We need a short tie that lies across a drone's base plate of insulating FR4 and holds two upright side frames 19 mm apart. There are two per aircraft, front and rear, 6,000 a year; make them the same piece.

Datum is the middle of its underside. An M3 × 6 screw comes through each 2 mm frame, 3 mm above the plate. An M2 × 8 screw comes up through the plate at the centre and reaches 5 mm above it. The frames are lowered past the tie's ends once it has been screwed on loosely.

At the rear, two silicone battery leads of 2.3 mm diameter run under the tie, 2.8 mm either side of centre. It has to grip them against the plate without cutting them, and a chafed lead must never find a path to the other. Should a crash try to tear the cage off, each tie holds 50 N upward.

Because it grips both battery leads, the bar must insulate. I mould it in glass-filled nylon, which also holds threads. At 50 N the central M2 thread, 5 mm deep, sees about 50 / (π × 1.6 × 5 × 0.5) = 4 MPa.

The section is a hexagon 6 mm across flats. One flat lies on the plate, which puts the end screws 3 mm up, and the mould can part along the side corners. Each end has 4.25 mm of M3 thread for the 4 mm of screw that arrives, in a core hole 5 mm deep. The three holes are cored and then tapped.

Two notches underneath are 2 mm deep, so they squeeze the 2.3 mm leads by 0.3 mm. Their roofs curve up at both ends on an 8 mm radius, so no edge of the roof cuts the silicone. They end 0.3 mm below the side corners; a 6 mm radius would cut through those corners, where the mould parts. Silicone gives way but keeps its volume, and a lead fills π × 2.3² / 4 = 4.15 mm². Each notch is 2.3 mm wide and leaves 2.3 × 2 − 0.43 (for the rounded corners) = 4.17 mm². A depth of 1.6 mm would leave only 3.25 mm², and some silicone would be forced under the notch's lower edges and pinched against the plate, right beside the steel centre screw. Those edges are rounded by 0.3 mm, so that they don't cut either. The core holes at the ends leave 0.7 mm of wall to the notches; at 5.5 mm deep they would leave only 0.3 mm. The ends are chamfered at 45 degrees, for the side frames to slide down past them.

The part in build123d (millimetres):

```python
"""Crossbar. Front and rear are the same piece. The origin is the bar's centre, 3 mm above the middle of its underside."""

from build123d import *

M2 = 2
M3 = 3
M3_PITCH = 0.5
CAGE_W = 19
ARCH_X = CAGE_W / 2
CROSSBAR_AF, CROSSBAR_THREAD, CROSSBAR_DRILL, CAGE_LEAD_IN = 6, 4.25, 5, 0.4  # two bars lie on the plate, each on one screw from below
LEAD_D, LEAD_X = 2.3, 2.8  # 18 AWG
LEAD_NOTCH, LEAD_NOTCH_R, LEAD_FLARE_R, LEAD_EDGE_R = 2, 1, 8, 0.3  # the rear crossbar clamps both leads to the plate, in notches that flare at both ends

end, flare = CROSSBAR_AF / 2 - CAGE_LEAD_IN, LEAD_NOTCH + LEAD_FLARE_R - CROSSBAR_AF / 2
with BuildPart() as p:
    with BuildSketch(Plane.YZ):
        RegularPolygon(CROSSBAR_AF / 2, 6, major_radius=False)
    extrude(amount=ARCH_X, both=True)
    with BuildSketch():  # the ends are chamfered, for the side frames to come down past them
        Polygon((-ARCH_X, 0), (ARCH_X, 0), (ARCH_X, end), (0, end + ARCH_X), (-ARCH_X, end), align=None)
    revolve(axis=Axis.X, mode=Mode.INTERSECT)
    with Locations(*[Plane((side * ARCH_X, 0, 0), z_dir=(side, 0, 0)) for side in (-1, 1)]):
        Hole(M3 / 2, depth=CROSSBAR_THREAD)
        Hole((M3 - M3_PITCH) / 2, depth=CROSSBAR_DRILL)
    Hole(M2 / 2)
    with BuildSketch(Plane.XZ), Locations((0, -CROSSBAR_AF / 2)), GridLocations(2 * LEAD_X, 0, 2, 1):
        RectangleRounded(LEAD_D, 2 * LEAD_NOTCH, LEAD_NOTCH_R)
    revolve(axis=Axis((0, 0, flare), (1, 0, 0)), mode=Mode.SUBTRACT)
    fillet(p.edges().filter_by(Axis.Y), LEAD_EDGE_R)  # the notches' lower edges, so that they don't cut the leads

result = p.part
```
